Two magnetically biased Hall switches tell from this part whether a valve's lower disc is shut or open. It stands on the end of a rod, whose top face is zero and has an M6x1 hole, 12 mm deep; from 0 to 12 mm it passes a crown with an 8.5 mm hole, and the rod moves down by 42 mm. The switches look at the axis from 12 mm away, at heights of 82.5 mm for shut and 38 mm for open, through the wall of a closed plastic tower that is at least 20 mm wide inside and ends at 89.5 mm. It carries no load beyond its own weight and stays dry.

Biased Hall switches respond to magnetic steel, so I turn the part from ferritic stainless, 430.

The target is a head of 18 mm diameter from 75 to 85 mm, which passes the switches at 3 mm. With the valve shut, the upper switch looks at it 2.5 mm below its top edge, so a small drop already takes the signal away. After 42 mm of travel the head's middle stands exactly at the lower switch.

Below, an 8 mm stem runs through the crown's 8.5 mm hole and stays 8 mm from the lower switch, too far to be taken for the head. From 57 mm up it widens to a 12 mm shank, which at full travel still stops 3 mm above the crown.

An M6x1 thread, set in locking compound, holds it. A 5 mm hexagon socket in the top turns it from above.

The model, in CadQuery:

```python
"""Rod cam."""

from math import cos, radians, sin, tan
import cadquery as cq

STROKE = 45
SLIP = 0.1
RUN = 0.2
EDGE = 0.5
DRILL_POINT = 140
ROD_TOP_Z = 740
SOCKET_FLATS, SOCKET_DEPTH, SOCKET_DRILLED = 5, 5, 7
STOP_WALL = 4
STOP_TOP_Z = ROD_TOP_Z + 3 * STOP_WALL
CAM_D, CAM_H, CAM_Z, CAM_STEM_D = 18, 10, 815, 8
CAM_SHANK_D, CAM_SHANK_Z = 12, STOP_TOP_Z + STROKE
CAM_THREAD_D = 6
CAM_THREAD_PITCH = 1
CAM_THREAD_LENGTH = 10


def relief(d, pitch, z):
    """The groove that an outside thread ends in, from z upward (DIN 76 B)."""
    return (
        cq.Workplane("XY", origin=(0, 0, z))
        .circle((d + 1) / 2)
        .circle((d - 1.5 * pitch) / 2)
        .extrude(2 * pitch)
    )


def hexagon_socket():
    """From z = 0 down, broached in a drilled hole that has room for the chips."""
    r = SOCKET_FLATS / 2
    point = r / tan(radians(DRILL_POINT / 2))
    drilled = (
        cq.Workplane("XZ")
        .polyline([(0, 0), (r + RUN, 0), (r, -RUN), (r, -SOCKET_DRILLED), (0, -SOCKET_DRILLED - point)])
        .close()
        .revolve(360, (0, 0, 0), (0, 1, 0))
    )
    broached = (
        cq.Workplane("XY")
        .polygon(6, (SOCKET_FLATS + SLIP) / cos(radians(30)))
        .extrude(-SOCKET_DEPTH)
    )
    return drilled.union(broached)


# The target of the Hall switches; its thread is set in locking compound
datum = ROD_TOP_Z
tip, top = -CAM_THREAD_LENGTH, CAM_Z + CAM_H - datum
shank_z, cam_z = CAM_SHANK_Z - datum, CAM_Z - datum
thread, stem, shank, cam = CAM_THREAD_D / 2, CAM_STEM_D / 2, CAM_SHANK_D / 2, CAM_D / 2
bend = sin(radians(45))

result = (
    cq.Workplane("XZ")
    .moveTo(0, tip)
    .lineTo(thread - 0.7, tip)
    .lineTo(thread, tip + 0.7)
    .lineTo(thread, 0)
    .lineTo(stem, 0)
    .lineTo(stem, shank_z)
    .lineTo(shank, shank_z + shank - stem)
    .lineTo(shank, cam_z - 1)
    .threePointArc((shank + 1 - bend, cam_z - 1 + bend), (shank + 1, cam_z))
    .lineTo(cam - EDGE, cam_z)
    .lineTo(cam, cam_z + EDGE)
    .lineTo(cam, top - 1)
    .lineTo(cam - 1, top)
    .lineTo(0, top)
    .close()
    .revolve(360, (0, 0, 0), (0, 1, 0))
    .cut(relief(CAM_THREAD_D, CAM_THREAD_PITCH, -2 * CAM_THREAD_PITCH))
    .cut(hexagon_socket().translate((0, 0, top)))
)
```
